- Carries the power units of a small electric rover in its battery bay, so that they lift out together. One a year.
- Datum: the tray's centre, x across the rover.
- It stands on four rubber mounts, 12 mm across and 14 high with M4 threads, at (±150, ±48).
- Units, with width × length and the spacing of their M4 feet along y: fuse block 34 × 84, 68; contactor 46 × 62, 46; return bar 30 × 70, 56; converter 42 × 66, 52; motor driver 42 × 66, 52; branch fuses 48 × 84, 68. Together 570 g.
- Cables leave the units at both ends in y.
- The loaded tray must pass a hatch of 118 × 374 mm.
- Jolts reach 9 g. Dry, dusty air up to 40 °C.

The hatch sets the outline: 108 × 348 mm leaves 10 and 26 mm in an opening of 118 × 374. All six units stand in one row with 7 to 12 mm between them, so both ends of each stay free for cables.

A flat laser-cut sheet of 5052 does the job without a bend. Every hole is 4.5 mm, for M4: four for the mounts and two for each unit, whose screws come from below into its feet.

Sheet of 1.5 mm weighs 150 g. With the units that is 7.1 N over a 300 mm span, and the bare sheet sags 1.2 mm. At 9 g it would sag 11 mm, just inside the 11.8 that the screw heads leave above the floor. The boxes screwed to it stiffen it further. The corners are rounded to 4 mm.

The part in build123d (millimetres):

```python
"""Power tray."""

from build123d import *

BOTH = (-1, 1)
CLEAR = {2: 2.4, 2.5: 2.9, 3: 3.4, 4: 4.5, 5: 5.5, 6: 6.6, 6.35: 6.8}
SHEET = 1.5
TRAY = (348, 108)
TRAY_FEET = [(s * 150, k * 48) for s in BOTH for k in BOTH]
UNITS = {  # bought boxes: size, and the two or four tapped feet
    "Wheel driver": ((76, 90, 24), [(s * 31, k * 38) for s in BOTH for k in BOTH]),
    "Shunt regulator": ((30, 70, 24), [(0, k * 27) for k in BOTH]),
    "Computer": ((116, 84, 52), [(s * 44, k * 28) for s in BOTH for k in BOTH]),
    "Data radio": ((100, 66, 30), [(s * 40, 0) for s in BOTH]),
    "Video transmitter": ((90, 60, 28), [(s * 36, 0) for s in BOTH]),
    "Video switch": ((44, 70, 22), [(0, k * 27) for k in BOTH]),
    "Converter": ((42, 66, 24), [(0, k * 26) for k in BOTH]),
    "Wrist yaw driver": ((42, 66, 24), [(0, k * 26) for k in BOTH]),
    "Contactor": ((46, 62, 54), [(0, k * 23) for k in BOTH]),
    "Fuse block": ((34, 84, 30), [(0, k * 34) for k in BOTH]),
    "Branch fuses": ((48, 84, 30), [(0, k * 34) for k in BOTH]),
    "Return bar": ((30, 70, 22), [(0, k * 28) for k in BOTH]),
}
TRAY_UNITS = {"Control tray": [("Converter", -9), ("Video switch", 35)],
              "Power tray": [("Fuse block", -128), ("Contactor", -76), ("Return bar", -28), ("Converter", 18), ("Wrist yaw driver", 70), ("Branch fuses", 122)]}


def feet_of(name, x=0, y=0):
    return [(x + u, y + v) for u, v in UNITS[name][1]]


def tray_holes(tray):
    return TRAY_FEET + [foot for name, x in TRAY_UNITS[tray] for foot in feet_of(name, x)]


size = TRAY
t = SHEET
holes = [(CLEAR[4], tray_holes("Power tray"))]
corner = 4

with BuildPart() as sheet:
    with BuildSketch():
        RectangleRounded(*size, corner)
        for d, places in holes:
            with Locations(*places):
                Circle(d / 2, mode=Mode.SUBTRACT)
    extrude(amount=t)

result = sheet.part
```
